Inboard half of the swinging gear case for a robot vacuum's left wheel. Datum: pivot axis at the motor's face; x toward the axle, y toward the robot's top, z outboard.

- Motor, inboard: 24.4 diameter, 6.4 pilot, two M3 holes 17 apart.
- Pivot bearing: 28.4 bore, z −23.4 to −21.
- Gear pins: 2 mm, at x 15 and 30; gears of 12.4 radius, their hubs from z 2.2.
- Axle: x 52, in two 5 × 8 × 5 bushes; gear of 18.1 radius, from z 10.2.
- Wheel: 70 diameter, z −19.5 to −1.5, hollow outboard; its boss ends at −9.8.
- Cover: meets you at z 7.2; 2.2 mm screws at (47, −23.5), (73.5, 11.5), (−10.5, 13.2).
- Stops: 21 above the pivot, z 0.9 to 3.6, 7.8 to each side of it; 45 N.
- Switch lever's free end: 28.3 above the pivot, z −2 to −9; pressed back to the pivot's upright plane when the arm hangs at 22.5°.

Axle load 14 N. Dusty; 60,000 yearly.

Motor, pivot, gears and axle must stay in line, so one ABS moulding holds them all. It is a tray with 1.8 mm walls, parted from the cover at z 7.2.

The motor lies in a sleeve on the pivot axis, and the sleeve's end, 28 mm across, is itself the journal. Further out the sleeve is 29.8 mm across, which leaves 2 mm to the tyre.

The axle's neck is 12 mm across and reaches inboard to z −9.5, into the hollow wheel. The two bushes press in from opposite ends, so they stand well apart, with the wheel's load close to the first. Each seat has 2.9 mm without draft for grip, then a tapered lead-in.

A lug 4 mm thick meets the stops. At 45 N and 6 mm from the case's edge, its 7 mm wide root sees 45 × 6 / 33 = 8 MPa. A separate fin, 2 mm thick, stands upright when the arm hangs and presses the switch.

CAD program (build123d, mm):

```python
"""Left arm case."""

from functools import cache
from math import acos, atan2, cos, degrees, hypot, radians, sin
from build123d import *

DRAFT = 0.6
THIN = 1.8
SMALL_BOSS = 5.0
SMALL_PILOT = 1.75
PRESS, PIN_PRESS, GRIP = 0.05, 0.03, 2.9  # interferences, and the length of a seat without draft
PINION = (0.5, 12, 0.3)
FIRST_WHEEL = (0.5, 48, -0.3)
AXLE_PINION, AXLE_WHEEL = (0.8, 11, 0.35), (0.8, 44, -0.35)
LOW_GEAR = (2.2, 5.7)
TOP_GEAR = (10.2, 15)
PIN_D, PIN_CAP = 2, 0.9
MOTOR_D = 24.4
MOTOR_PILOT = 6.4
MOTOR_HOLES = 17


def centres(a, b):
    return a[0] * (a[1] + b[1]) / 2


def polar(r, angle, at=(0, 0)):
    return at[0] + r * cos(radians(angle)), at[1] + r * sin(radians(angle))


ARM_ANGLE = 22.5
ARM_SWING = 26.5
FIRST_X = centres(PINION, FIRST_WHEEL)
SECOND_X = 2 * FIRST_X
AXLE_X = SECOND_X + centres(AXLE_PINION, AXLE_WHEEL)
ARM_LOBES = [(0, 0, 15), (FIRST_X, 0, 15.5), (SECOND_X, 0, 17), (AXLE_X, 0, 24.5)]
ARM_SPLIT = 7.2
ARM_SCREWS = [(47, -23.5), (73.5, 11.5), (-10.5, 13.2)]
HORN_ANGLE = 90 + ARM_ANGLE - ARM_SWING / 2
LUG_R = 21
LUG_D = 6
LUG_T = 4
FIN_R, FIN_T, FIN_L = 30.5, 2, 7.5  # presses the drop switch in the last 2 mm of the wheel's drop
SLEEVE_D = 30
SLEEVE_L = 20.6
JOURNAL_D = 28
JOURNAL_L = 26
BUSH = (5, 8, 5)  # sintered bush: bore, outside, length
NECK_Z, BUSH_TOP = -9.5, TOP_GEAR[0] - 0.1


def outline(points, r=0):
    with BuildSketch() as sketch:
        Polygon(*points, align=None)
        if r:
            fillet(sketch.vertices(), r)
    return sketch.sketch


def plate(x0, x1, y0, y1=None, r=0):
    """A rectangle; without y1 it spans y0 to each side."""
    y0, y1 = (-y0, y0) if y1 is None else sorted((y0, y1))
    return outline([(x0, y0), (x1, y0), (x1, y1), (x0, y1)], r)


def disc(d, *places):
    with BuildSketch() as sketch:
        with Locations(*(places or [(0, 0)])):
            Circle(d / 2)
    return sketch.sketch


def lobes(circles, grow=0):
    """Overlapping circles (x, y, r): the outline of a gear case."""
    first, *rest = [disc(2 * (r + grow), (x, y)) for x, y, r in circles]
    return first + rest


def hull(circles, grow=0):
    """The same, joined by their tangents."""
    webs = []
    for (x0, y0, r0), (x1, y1, r1) in zip(circles, circles[1:]):
        way, spread = degrees(atan2(y1 - y0, x1 - x0)), degrees(acos((r0 - r1) / hypot(x1 - x0, y1 - y0)))
        a, b = [[polar(r + grow, way + side * spread, at) for side in (1, -1)] for r, at in ((r0, (x0, y0)), (r1, (x1, y1)))]
        with BuildSketch() as web:
            with BuildLine():
                ThreePointArc(a[0], polar(r0 + grow, way + 180, (x0, y0)), a[1])
                Line(a[1], b[1])
                ThreePointArc(b[1], polar(r1 + grow, way, (x1, y1)), b[0])
                Line(b[0], a[0])
            make_face()
        webs.append(web.sketch)
    return webs[0] + webs[1:] if webs[1:] else webs[0]


def drawn(sketch, z0, z1, slope=DRAFT):
    """The sketch at z0, extruded to z1 and narrowing by the draft; a negative draft widens it."""
    way, solids = (0, 0, 1 if z1 > z0 else -1), []
    for face in sketch.faces():
        with BuildPart() as prism:
            extrude(Pos(0, 0, z0) * face, abs(z1 - z0), dir=way)
            if slope:
                draft([f for f in prism.faces() if abs(f.normal_at().Z) < 0.01], Plane((0, 0, z0), z_dir=way), slope)
        solids += prism.solids()
    return Part(Compound(solids).wrapped)


def rise(sketch, z0, z1, slope=DRAFT):
    add(drawn(sketch, z0, z1, slope))


def sink(sketch, z0, z1, slope=DRAFT):
    add(drawn(sketch, z0, z1, slope), mode=Mode.SUBTRACT)


def holes(d, places, z0, z1):
    sink(disc(d, *places), z0, z1, 0)


def seat(d, at, mouth, floor):
    """A press seat: a tapered lead-in, then straight."""
    start = floor + (GRIP if mouth > floor else -GRIP)
    sink(disc(d, at), start, mouth, -2)
    holes(d, [at], start, floor)


def motor_screws(at, turn):
    return [polar(MOTOR_HOLES / 2, turn + a, at) for a in (90, 270)]


def motor_seat(at, turn, screw):
    holes(MOTOR_PILOT + 0.1, [at], 0, THIN)
    holes(screw + 0.3, motor_screws(at, turn), 0, THIN)


def pin_cap(at, z, way):
    """Closes a pin's seat from outside, so that the pin can't walk out."""
    rise(disc(4.4, at), z, z + way * PIN_CAP)


@cache
def make_left_arm_case():
    """Inboard half of the swinging gear case: motor sleeve, axle neck, stop lug and the drop switch's fin."""
    bore, outside, length = BUSH
    with BuildPart() as part:
        rise(lobes(ARM_LOBES), 0, ARM_SPLIT, 0.8)
        rise(hull([(*polar(LUG_R, HORN_ANGLE), LUG_D / 2), (*polar(10, HORN_ANGLE), 4)]), 0, LUG_T, 0.5)
        rise(Rot(0, 0, 90 + ARM_ANGLE) * plate(MOTOR_D / 2 + 1, FIN_R, 0, FIN_T), 0, -FIN_L)
        sink(lobes(ARM_LOBES, -THIN), THIN, ARM_SPLIT, -DRAFT)
        rise(disc(SMALL_BOSS + 0.6, *ARM_SCREWS), 0, ARM_SPLIT)
        rise(disc(SLEEVE_D - 0.2), 0, -SLEEVE_L)
        rise(disc(JOURNAL_D + 0.1), -SLEEVE_L, -JOURNAL_L)
        sink(disc(MOTOR_D + 0.3), 0, -JOURNAL_L, -DRAFT)
        rise(disc(outside + 4, (AXLE_X, 0)), 0, NECK_Z)
        rise(disc(outside + 4, (AXLE_X, 0)), THIN, BUSH_TOP)
        for mouth, way in ((NECK_Z, 1), (BUSH_TOP, -1)):
            seat(outside - PRESS, (AXLE_X, 0), mouth, mouth + way * length)
            sink(disc(bore + 1.2, (AXLE_X, 0)), 0, mouth, -1.5)
        for x in (FIRST_X, SECOND_X):
            rise(disc(4.4, (x, 0)), THIN, LOW_GEAR[0] - 0.1, 0)
            holes(PIN_D - PIN_PRESS, [(x, 0)], 0, LOW_GEAR[0])
            pin_cap((x, 0), 0, -1)
        sink(disc(SMALL_PILOT + 0.08, *ARM_SCREWS), ARM_SPLIT, 0)
        motor_seat((0, 0), 0, 3)
    return part.part


result = make_left_arm_case()
```
